This wall closes the left end of a mower's electrical box. The datum is the box's lower front corner, y rearward and z up. The box is 172 mm deep and 215.5 mm high; its lid slopes from y 84 at the top to z 141 at the rear. Floor and front wall are one folded sheet with 3 mm outside bend radii, and it ends flat against this part. A 92 mm fan sits inside at y 83, z 96, on self-tapping 5 mm screws 82.5 mm apart each way, and needs air through the wall but no fingers. A charging socket with a 27.4 × 19.4 mm body sits at y 52, z 173, with M4 screws 20 mm either side. It is used outdoors, 600 a year.

The wall carries only a fan and a socket, so 1.5 mm DC01 is enough. It is laser cut flat, welded to the folded sheet's end and powder coated. The laser makes the grille in the same cut, which saves a separate guard.

The outline follows the box, with 3 mm corners that match the bends, so the weld runs along an even edge.

The grille has three rings of curved slots, 8 mm wide inside and 6 mm outside, too narrow for the standard 12 mm test finger. Three spokes, 6.6 mm at their narrowest, and 4.5 mm rings hold it together. The slots open about 3,000 mm². Four 5.5 mm holes take the fan's screws.

The socket's opening is 28 × 20 mm with 3 mm corners, 0.6 mm over the body. Its two screws have 4.5 mm holes.

CAD program (build123d, mm):

```python
"""Box end left. x runs rearward, y up and z out of the box; the box's lower front corner, the brief's datum, is at x 285, y 292."""

import math
from build123d import *

SIDES = (1, -1)  # signs for the two ways from a middle
HOLE = {3: 3.4, 4: 4.5, 5: 5.5, 6: 6.6, 8: 9, 10: 11, 12: 13, 20: 21}  # clearance holes
FRAME_REAR = 285
SKIN, TOP_Z = 1.5, 509  # sheet thickness and inside bend radius; top of the lid
BOX_REAR = 457
BOX_LOW = 292
BOX_TOP = TOP_Z - SKIN
SLOPE_Y = 370
SLOPE_Z = 434
FAN_Y = 368
FAN_Z = 388
FAN_HOLES = 82.5
SOCKET_Y, SOCKET_Z, SOCKET_SCREW = 337, 465, 20


def polar(r, angle, about=(0, 0)):
    return about[0] + r * math.cos(math.radians(angle)), about[1] + r * math.sin(math.radians(angle))


def outline(*corners):
    """A face through the corners (u, v); a third number rounds that corner."""
    spots, turns = [Vector(*c[:2]) for c in corners], []
    for k, (at, corner) in enumerate(zip(spots, corners)):
        a, b = (spots[k - 1] - at).normalized(), (spots[(k + 1) % len(spots)] - at).normalized()
        r, half = corner[2] if len(corner) > 2 else 0, math.radians(a.get_angle(b)) / 2
        turns.append([at + a * r / math.tan(half), at + (a + b).normalized() * (r / math.sin(half) - r), at + b * r / math.tan(half)] if r else [at])
    edges = []
    for turn, following in zip(turns, turns[1:] + turns[:1]):
        if len(turn) == 3:
            edges.append(Edge.make_three_point_arc(*turn))
        if (following[0] - turn[-1]).length > 1e-6:
            edges.append(Edge.make_line(turn[-1], following[0]))
    return Face(Wire(edges))


FAN_SCREWS = [(FAN_Y + u * FAN_HOLES / 2, FAN_Z + v * FAN_HOLES / 2) for u in SIDES for v in SIDES]


def wrapped_arc(r, width, sweep):
    """A round-ended slot along an arc about the origin, even about +x."""
    a, inner, outer = sweep / 2, r - width / 2, r + width / 2
    ends = [polar(width / 2, way * (a + 90), polar(r, way * a)) for way in SIDES]
    spots = [polar(outer, -a), (outer, 0), polar(outer, a), ends[0], polar(inner, a), (inner, 0), polar(inner, -a), ends[1], polar(outer, -a)]
    return Face(Wire([Edge.make_three_point_arc(*spots[k:k + 3]) for k in (0, 2, 4, 6)]))


socket = True

with BuildPart() as end:
    with BuildSketch():
        add(outline((FRAME_REAR, BOX_LOW, 2 * SKIN), (BOX_REAR, BOX_LOW, 2 * SKIN), (BOX_REAR, SLOPE_Z - 1, 3), (SLOPE_Y - 1, BOX_TOP, 3), (FRAME_REAR, BOX_TOP, 2 * SKIN)))
        with Locations((FAN_Y, FAN_Z)):  # fan grille: three spokes, three rings
            with PolarLocations(0, 3, start_angle=30):
                for r, width in ((18, 8), (29.5, 6), (40, 6)):
                    add(wrapped_arc(r, width, 120 - math.degrees((width + 7) / r)), mode=Mode.SUBTRACT)
        with Locations(*FAN_SCREWS):
            Circle(HOLE[5] / 2, mode=Mode.SUBTRACT)
        if socket:
            with Locations((SOCKET_Y, SOCKET_Z)):
                RectangleRounded(28, 20, 3, mode=Mode.SUBTRACT)
                with GridLocations(2 * SOCKET_SCREW, 0, 2, 1):
                    Circle(HOLE[4] / 2, mode=Mode.SUBTRACT)
    extrude(amount=SKIN)

result = end.part
```
